Behind the thin front cover of a cart sit an emergency stop button and a depth camera, and this piece houses both and closes the cover's openings. Measure x inward from the cover's outer face, y from the centreline and z from the upper floor. The cover is 1.5 mm thick. The button needs a 22.3 mm hole at y -113, z 35, behind a 52 mm opening; its 40 mm head stands 39 mm above its seat and may project 15 mm at most. A steel bracket at x 32 takes kicks on it. The camera, 90 × 25 × 25 mm with rounded ends, is centred at y 0, z 40 and looks 18° down; two M3 threads in its back are 45 mm apart. Its opening is 143 mm wide, reaches up to z 63 and is open below, where the 8 mm floor is cut away 151 mm wide and back to x 32. The floor has M4 threads at x 15, y -153 and 89. A deck lies at z 70, and another camera starts at y 106. 200 a year.

A round cup, a flared pocket and a tilted camera seat in one piece would need a mould with slides. For 200 a year I print it from PA12 powder and paint it. The walls are 3 mm, but for the pocket's slanted sides with 2.6 mm and the wall round the camera with 2.7 mm.

A flat wall behind the cover, from y -162 to 98 and up to the deck, joins everything. Two 5 mm feet take the M4 screws.

The cup is 52 mm wide, like the opening, and its seat is 29 mm deep. The button then stands 10 mm proud, and the 3 mm floor of the cup lies right against the steel bracket, so a kick goes into steel. The ground behind a red stop button has to be yellow, which white paint all over would miss, so I paint the inside of the cup yellow, wall and seat, and the rest white. The two colours meet at the cup's mouth, where the cover hides the edge of the white.

The pocket is 143 mm wide at the cover and narrows to 113 mm at its deepest, which keeps its sides out of the camera's view. It is open below, for the downward look. Its back leans 18° and has a recess 0.3 mm larger all round than the camera, with two screw holes and a 12 mm hole for the cable.

CAD program (build123d, mm):

```python
"""Nose insert. Here the cover's outer face is x = -475, and the top of the upper floor is z = 220."""

import math
from build123d import *

CLEAR = {3: 3.4, 4: 4.5, 5: 5.5, 6: 6.6, 8: 9, 10: 11}  # ISO 273 medium
SKIN = 1.5
WALL = 3  # plastic shells
GAP = 0.3
BODY_L = 950
NOSE = BODY_L / 2
FLOOR_Z = 212
BAND_TOP = 290
FLOOR_T = 8
FLOOR_TOP = FLOOR_Z + FLOOR_T
POCKET_W, POCKET_BACK_W, POCKET_TOP, POCKET_R, POCKET_DEPTH, POCKET_TILT = 143, 113, 283, 14, 28, 18
DEPTH_CAMERA, DEPTH_CAMERA_Z, DEVICE_BOLTS = (90, 25, 25), 260, 45
STOP_Y, STOP_Z, CUP_D, CUP_DEPTH = -113, 255, 52, 29
STOP_HOLE = 22.3
INSERT_FACE, INSERT_SPAN, INSERT_TOP = -(NOSE - SKIN), (-162, 98), BAND_TOP
INSERT_FEET, INSERT_FOOT_T = [(-460, -153), (-460, 89)], 5
LOW = (Align.CENTER, Align.CENTER, Align.MIN)
X, Y, Z = Vector(1, 0, 0), Vector(0, 1, 0), Vector(0, 0, 1)


def facing(origin, z, x=None):
    """A place whose z axis points along z."""
    return Location(Plane(origin, x_dir=x, z_dir=z))


STOP_SEAT = facing((CUP_DEPTH - NOSE, STOP_Y, STOP_Z), -X, Z)
POCKET_LEAN = math.radians(POCKET_TILT)
POCKET_WALL = facing((POCKET_DEPTH - NOSE - (DEPTH_CAMERA_Z - FLOOR_Z) * math.tan(POCKET_LEAN), 0, DEPTH_CAMERA_Z), (-math.cos(POCKET_LEAN), 0, -math.sin(POCKET_LEAN)), Y)


def pocket_section(depth, grow):
    """The nose's pocket at a depth from the cover's outer face: it is open below and narrows inward."""
    width = POCKET_W + (POCKET_BACK_W - POCKET_W) * (depth - SKIN) / (POCKET_DEPTH - SKIN) + 2 * grow
    with BuildSketch(Plane.YZ.offset(depth - NOSE)) as section:
        with Locations((0, POCKET_TOP + grow)):
            RectangleRounded(width, 2 * (POCKET_TOP - FLOOR_Z), POCKET_R + grow, align=(Align.CENTER, Align.MAX))
    return section.sketch


def make_pocket(grow):
    with BuildPart() as pocket:
        loft([pocket_section(SKIN, grow), pocket_section(POCKET_DEPTH + 2 * WALL, grow)])
        split(bisect_by=Plane(POCKET_WALL).offset(-grow))
        split(bisect_by=Plane.XY.offset(FLOOR_Z))
    return pocket.part


def make_insert_frame():
    """A backing wall, two feet and the stop button's cup."""
    with BuildPart() as frame:
        with Locations((INSERT_FACE, INSERT_SPAN[0], FLOOR_TOP)):
            Box(WALL, INSERT_SPAN[1] - INSERT_SPAN[0], INSERT_TOP - FLOOR_TOP, align=(Align.MIN,) * 3)
        for x, y in INSERT_FEET:
            with Locations((INSERT_FACE, y, FLOOR_TOP)):
                Box(x + 8 - INSERT_FACE, 18, INSERT_FOOT_T, align=(Align.MIN, Align.CENTER, Align.MIN))
            with Locations((x, y)):
                Hole(CLEAR[4] / 2, FLOOR_TOP + INSERT_FOOT_T)
        with Locations(STOP_SEAT * Pos(0, 0, -WALL)):
            Cylinder(CUP_D / 2 + WALL, CUP_DEPTH + WALL - SKIN, align=LOW)
        with Locations(STOP_SEAT):
            Cylinder(CUP_D / 2, CUP_DEPTH, align=LOW, mode=Mode.SUBTRACT)  # painted yellow inside, behind the red button; all else is white
            Hole(STOP_HOLE / 2, WALL)
    return frame.part


length, height, depth = DEPTH_CAMERA
with BuildPart() as insert:
    add(make_insert_frame())
    add(make_pocket(WALL))
    with BuildSketch(Plane(POCKET_WALL).offset(-1)):
        SlotOverall(length + 2 * WALL, height + 2 * WALL)
    extrude(amount=1 - depth - WALL)
    add(make_pocket(0), mode=Mode.SUBTRACT)
    with BuildSketch(Plane(POCKET_WALL).offset(1)):
        SlotOverall(length + 2 * GAP, height + 2 * GAP)
    extrude(amount=-1 - depth, mode=Mode.SUBTRACT)
    with Locations(POCKET_WALL * Pos(0, 0, -depth)):
        Hole(6, WALL)
        with GridLocations(DEVICE_BOLTS, 0, 2, 1):
            Hole(CLEAR[3] / 2, WALL)

result = insert.part
```
